- Lies across the top of a stand's arm and, with two tie rods, pulls a hanger up against the arm's underside.
- Datum: the arm's centreline. The arm is a steel box tube 150 mm wide with 8 mm outside corner radii, so its top is flat for 67 mm to each side.
- The M12 tie rods stand 88 mm to each side. Their nuts, on 24 mm washers, are tightened to 25 N m.
- A 12.5 mm hole in the arm's top, on the centreline, takes an M12 threaded pin that this part must hold, so that it can't wander along the arm.
- Indoors, in view of the operator.
- Needed: 24 a year.

Tightening an M12 nut to 25 N m pulls about 25 / (0.2 x 0.012) = 10.4 kN. Each rod acts 21 mm outside the flat of the arm, so the bar bends with about 220 N m over its whole middle.

The weakest section is at the central M12 thread. A bar 40 mm wide and 15 mm thick keeps 28 mm there: 28 x 15² / 6 = 1,050 mm³, or about 210 MPa. S235 would leave little margin, so it is S355.

The bar is 214 mm long, which puts 19 mm beyond each rod's axis and supports the whole washer. The outline and 13.5 mm rod holes are laser-cut, the middle hole is drilled and tapped, and the piece is tumbled and powder-coated. The pin screws through the middle into the arm's hole and only locates.

CAD program (FreeCAD, mm):

```python
"""Clamp bar."""

import FreeCAD as App
import Part
from FreeCAD import Vector

TIE_X = 88
CLAMP_T = 15
M12_CLEAR = 13.5


def both(value):
    return (-value, value)


def make_clamp_bar():
    """Lies flat on the arm. The tie rods' nuts take 25 N m: 10 kN each, and 200 MPa here. The middle screw only stands in a hole of the arm."""
    length, width = 2 * TIE_X + 38, 40
    bar = Part.makeBox(length, width, CLAMP_T, Vector(-length / 2, -width / 2, 0))
    bar = bar.makeFillet(3, [e for e in bar.Edges if e.BoundBox.ZLength > CLAMP_T / 2])
    holes = [Part.makeCylinder(M12_CLEAR / 2, CLAMP_T, Vector(x, 0, 0)) for x in both(TIE_X)]
    holes.append(Part.makeCylinder(12 / 2, CLAMP_T))  # tapped M12
    return bar.cut(holes)


result = make_clamp_bar()
Part.show(result)
```
